- Floor of a measuring machine's work bay, round the rotary table. It carries a rubber mat, tools and a 4.3 kg calibration stand.
- Datum: bay's front left corner; x right, y back, z from the floor, in mm.
- Apron: supports the left edge, the front and the cut corner (0, 155) to (155, 0), on lips 25 wide at z = 890. It gives the right edge no support behind y = 25.
- Walls: x = 512, and y = 552, where M5 screws come through from behind at x = 100 and 450, z = 877.
- Control pocket: x = 213 to 469, back to y = 81.
- Table: 300 across, turning about (295, 315).
- Indicator pad: 80 x 72, centred on (151, 174), long side parallel to the cut corner. It stands on the granite and must not be touched. The deck is lowered over it.
- The stand's M6 thumb screws: (381, 488.5) and (381, 539.5).
- Quantity: 40 a year.

The deck must fill the bay yet touch neither the table nor the pad, because both belong to the measuring side. I cut it from 2 mm S235 sheet, fold two edges, and weld it to the apron.

The table's opening is 306 mm, a 3 mm gap all round. The pad's opening is 82 x 74 mm, so the deck passes over the pad with 1 mm on each side. About 11.5 mm of sheet remains between the two openings.

Beside the table's right edge only a flat strip 59.5 mm wide is left, with no apron under it. A 25 mm flange folded down along that side carries it. It ends 0.5 mm short of the wall.

The rear flange lies against the back wall and holds two M5 clinch nuts for the wall's screws. Two M6 clinch nuts take the stand's thumb screws, since 2 mm of sheet has only two turns of an M6 thread.

The part in build123d (millimetres):

```python
"""Deck plate. X and y start at the bay's front left corner; z = 0 is the sheet's top face, 892 above the floor."""

import math
from collections import defaultdict
from build123d import *

BAY_X, BAY_Y = 512, 552  # the two walls of the work bay
CORNER = 155  # cut corner at the table
SHEET = 2
BEND_R = 2
LIP = 25
DECK_Z, MAT = 892, 3
POCKET_X, POCKET_W, POCKET_Z, POCKET_SLOPE = 341, 256, 750, 60
PAD_W = 80
PAD_D = 72
AXIS_X, AXIS_Y = 295, 315
TABLE_D = 300
TABLE_HOLE_RADII = (76, 101.5, 127)
TABLE_THREAD = 6
STAND_X = 372
STAND_Y = 514
THUMB_GRIP = 15
STAND_STEP = 18
HEADS = {
    "ISO4762": {3: (5.5, 3, 2.5), 4: (7, 4, 3), 5: (8.5, 5, 4), 6: (10, 6, 5), 8: (13, 8, 6), 10: (16, 10, 8), 12: (18, 12, 10), 16: (24, 16, 14)},
    "ISO7380": {3: (5.7, 1.65, 2), 4: (7.6, 2.2, 2.5), 5: (9.5, 2.75, 3), 6: (10.5, 3.3, 4)},
}
CAP, BUTTON = HEADS
CLINCH = {3: (4.2, 6.3, 1.5), 4: (5.4, 7.9, 2), 5: (6.4, 8.7, 2), 6: (8.7, 11, 4)}  # self-clinching nuts: shank, body, height
RIGHT = (1, 0, 0)
BACK = (0, 1, 0)
UP = (0, 0, 1)
DOWN = (0, 0, -1)
STANDING = (Align.CENTER, Align.CENTER, Align.MIN)
CUT = Mode.SUBTRACT


def facing(point, normal, along=None):
    """A place whose z axis is the normal; on an upright face its y axis points up."""
    along = along or (Vector(UP).cross(Vector(normal)) if normal[0] or normal[1] else RIGHT)
    return Location(Plane(point, x_dir=along, z_dir=normal))


def pair(apart, middle=0):
    return middle - apart / 2, middle + apart / 2


def grid(at, xs, ys, z=0):
    return [at * Pos(x, y, z) for x in xs for y in ys]


SCREW_PLACES = defaultdict(list)


class Screws:
    """Like screws at one joint. Each mouth lies on the tapped face, z toward the head, which bears grip above it in a counterbore sink deep."""

    def __init__(self, d, length, grip, mouths, sink=0, head=CAP):
        self.d, self.length, self.grip, self.mouths, self.sink, self.head = d, length, grip, mouths, sink, head
        self.sink_d = math.ceil(HEADS[head][d][0] + 1)
        places = SCREW_PLACES[head, d, length]
        self.names = [f"{screw_name(head, d, length)}-{len(places) + k + 1}" for k in range(len(mouths))]
        places += [mouth * Pos(0, 0, grip) for mouth in mouths]


def screw_name(head, d, length):
    return f"{'Cap' if head == CAP else 'Button'} screw M{d}x{length}"


DECK_AT = Pos(0, 0, DECK_Z)
PAD_AT = Pos(151, 174, DECK_Z) * Rot(0, 0, -45)
STAND_AT = Pos(STAND_X, STAND_Y, DECK_Z + MAT)
THUMB_SCREWS = grid(STAND_AT, [STAND_STEP / 2], pair(TABLE_HOLE_RADII[-1] - TABLE_HOLE_RADII[0]), THUMB_GRIP)
PARKING_HOLES = [at * Pos(0, 0, -THUMB_GRIP - MAT) for at in THUMB_SCREWS]
DECK_SCREWS = Screws(5, 8, SHEET, [facing((x, BAY_Y, DECK_Z - 15), BACK) for x in (100, 450)], head=BUTTON)


def disc(d, zs, at=(Pos(),), mode=Mode.ADD):
    with Locations(*[place * Pos(0, 0, zs[0]) for place in at]):
        Cylinder(d / 2, zs[1] - zs[0], align=STANDING, mode=mode)


def slab(w, h, zs, r, at=(Pos(),), mode=Mode.ADD):
    """A rectangle with round corners, extruded at each place."""
    with BuildSketch(*[Plane(place * Pos(0, 0, zs[0])) for place in at]) as outline:
        RectangleRounded(w, h, r)
    extrude(outline.sketch, zs[1] - zs[0], mode=mode)


def prism(points, zs, plane=Plane.XY, r=0, mode=Mode.ADD):
    """A polygon, extruded. R rounds every corner; a third number in a point rounds that one."""
    corners = [tuple(p) for p in points] if isinstance(points[0], tuple) else [(p.X, p.Y) for p in points]
    with BuildSketch(plane.offset(zs[0])) as outline:
        Polygon(*[corner[:2] for corner in corners], align=None)
        if r:
            fillet(outline.vertices(), r)
        for u, v, radius in (corner for corner in corners if len(corner) == 3):
            fillet(outline.vertices().sort_by_distance((u, v))[0], radius)
    extrude(outline.sketch, zs[1] - zs[0], dir=plane.z_dir, mode=mode)


def seen_from(at, places):
    return [at.inverse() * place for place in places]


def clinch_holes(at, *groups, sheet=SHEET):
    for screws in groups:
        disc(CLINCH[screws.d][0], (-sheet, 0), seen_from(at, screws.mouths), CUT)


def flange(a, b, outward, toward, width, mitres=(0, 0), grown=0):
    """A square flange on the edge a to b of a sheet's outer face. Outward leads off the edge, toward along the flange; mitres draw its tip in."""
    a, b, outward, toward, bend = Vector(a), Vector(b), Vector(outward), Vector(toward), BEND_R + SHEET
    along, length = (b - a).normalized(), (b - a).length
    with BuildSketch(Plane(a + toward * bend, x_dir=outward, z_dir=toward.cross(outward))) as knee:
        Circle(bend)
        Circle(BEND_R, mode=CUT)
        Rectangle(bend, bend, align=Align.MIN, mode=Mode.INTERSECT)
    extrude(knee.sketch, length, dir=along)
    with BuildSketch(Plane(a + outward * BEND_R, x_dir=along, z_dir=along.cross(toward))) as leg:
        Polygon((-grown, bend), (length + grown, bend), (length + grown - mitres[1], width), (mitres[0] - grown, width), align=None)
    extrude(leg.sketch, SHEET, dir=outward)


def deck_outline(inset, side, back):
    left, right = pair(POCKET_W, POCKET_X)
    notch = round((DECK_Z - SHEET - POCKET_Z) / math.tan(math.radians(POCKET_SLOPE)))
    cut = CORNER + inset / 2
    return [(inset, cut), (cut, inset), (left, inset), (left, notch), (right, notch), (right, inset), (side, inset), (side, back), (inset, back)]


def deck_openings(zs):
    disc(TABLE_D + 6, zs, [Pos(AXIS_X, AXIS_Y)], CUT)
    slab(PAD_W + 2, PAD_D + 2, zs, 2, seen_from(DECK_AT, [PAD_AT]), CUT)


side, back = BAY_X - 0.5 - BEND_R - SHEET, BAY_Y - BEND_R - SHEET
with BuildPart() as deck:
    prism(deck_outline(3, side, back), (-SHEET, 0))
    flange((LIP + 5, back, 0), (BAY_X - 8, back, 0), BACK, DOWN, LIP)
    flange((side, LIP + 3, 0), (side, back - 4, 0), RIGHT, DOWN, LIP)  # it carries the narrow strip beside the table
    deck_openings((-SHEET, 0))
    disc(CLINCH[TABLE_THREAD][0], (-SHEET, 0), seen_from(DECK_AT, PARKING_HOLES), CUT)
    clinch_holes(DECK_AT, DECK_SCREWS)

result = deck.part
```
